A motor shaft drives three planets through this pinion, in a gearbox of 53 mm diameter. Heights are from the pinion's free end.
- Planets: 48 teeth, module 0.3, pressure angle 20°, profile shift −0.3, centres 9 mm from the axis. They are 4 mm wide, from 0.25 to 4.25, and slide on from the free end at assembly. Backlash at each mesh: 0.028 mm.
- Motor shaft: end face at 4.8, 8 mm across, with a reamed 3 mm hole 6.6 mm deep.
- Output flange: recess 6 mm across, floor at −0.5, turning at another speed.
- Torque: 0.23 N·m continuously, 0.62 N·m at stall. Speed: up to 2,280 rpm.
- It runs in grease and should last as long as the motor.
- 3,000 a year.

A 9 mm centre distance and 48-tooth planets leave 12 teeth for the sun, only 4.38 mm across the tips. There is no room for a bore, so the pinion is solid with a round shank, which also holds it for hobbing.

Twelve teeth would be undercut without a shift of about (17 − 12)/17 = 0.29. I use +0.3, which also cancels the planets' shift and keeps the centre distance.

At stall each planet takes 0.62/(3 × 0.0018) = 115 N. Over 4 mm of module 0.3, with a form factor near 0.3, that is about 320 MPa, so the steel is 16MnCr5, case-hardened. The shank is ground afterwards.

At 3.025 mm the shank is a heavy press in the shaft and sees 114 MPa in torsion. It is 6 mm long and needs no key. The teeth run 4.8 mm, past both ends of the planets, and are chamfered at the free end to find the mesh.

The part in CadQuery (millimetres):

```python
"""Sun gear. A pinion on a round shank, which holds it for hobbing and is pressed into the rotor shaft."""

from math import acos, cos, degrees, pi, radians, sin, tan
import cadquery as cq

EDGE = 0.3
FINE_EDGE = 0.2
SUN_PRESS = 0.025
MODULE, PRESSURE_ANGLE, SHIFT = 0.3, 20, 0.3
BACKLASH = 0.028  # in each mesh; with the bushes' play, 14.5 arcmin at the output
SUN_TEETH = 12
SUN_D = MODULE * (SUN_TEETH + 2 + 2 * SHIFT)
PLANET_W, PLANET_FLOAT = 4, 0.1
SHANK_D = 3
SHANK_L = 6
OUTPUT_BEARING = (25, 32, 4)
WASHER_T = 0.2
FLANGE_T = 1
LEG_H = PLANET_W + 2 * WASHER_T + PLANET_FLOAT
RUN_GAP = 0.3
CAGE_Z = FLANGE_T + OUTPUT_BEARING[2]
LEG_TOP = CAGE_Z + LEG_H
SHAFT_Z = LEG_TOP + RUN_GAP
SUN_W = SHAFT_Z - CAGE_Z


def polar(r, angle):
    return r * cos(radians(angle)), r * sin(radians(angle))


def flank(teeth, shift, thicker, root_d, tip_d, steps=4):
    """(radius, half angle) up one involute flank; thicker is added to the tooth at the pitch circle."""
    alpha = radians(PRESSURE_ANGLE)
    base = MODULE * teeth / 2 * cos(alpha)
    at_base = (pi / 2 + 2 * shift * tan(alpha) + thicker / MODULE) / teeth + tan(alpha) - alpha
    low, high = (tan(acos(min(1, 2 * base / d))) for d in (root_d, tip_d))
    rolls = [low + (high - low) * k / steps for k in range(steps + 1)]
    radii = [base * (1 + roll ** 2) ** 0.5 for roll in rolls]
    return [(r, degrees(at_base - roll + acos(base / r))) for r, roll in zip(radii, rolls)]


def gear(teeth, shift, thicker, root_d, tip_d):
    """Outline of an involute gear with a tooth on +x."""
    side, pitch = flank(teeth, shift, thicker, root_d, tip_d), 360 / teeth
    foot = side[0][1]
    outline = cq.Workplane("XY").moveTo(*polar(root_d / 2, -foot))
    for k in range(teeth):
        mid = k * pitch
        up = [polar(r, mid - half) for r, half in side]
        down = [polar(r, mid + half) for r, half in reversed(side)]
        outline = (
            outline
            .lineTo(*up[0])  # radial below the base circle
            .spline(up[1:], includeCurrent=True)
            .threePointArc(polar(tip_d / 2, mid), down[0])
            .spline(down[1:], includeCurrent=True)
            .lineTo(*polar(root_d / 2, mid + foot))
            .threePointArc(polar(root_d / 2, mid + pitch / 2), polar(root_d / 2, mid + pitch - foot))
        )
    return outline.close()


SUN_FORM = (SUN_TEETH, SHIFT, -BACKLASH / 2, SUN_D - 4.5 * MODULE, SUN_D)

shank_d = SHANK_D + SUN_PRESS
shank = (
    cq.Workplane("XY", origin=(0, 0, SUN_W))
    .circle(shank_d / 2)
    .extrude(SHANK_L)
    .faces(">Z").edges().chamfer(EDGE)
)
sun = (
    cq.Workplane("XY")
    .circle(SUN_D / 2 + FINE_EDGE)
    .extrude(SUN_W)
    .faces("<Z").edges().chamfer(FINE_EDGE + EDGE)  # the teeth slide into mesh
    .intersect(gear(*SUN_FORM).extrude(SUN_W))
    .union(shank)
)

result = sun
```
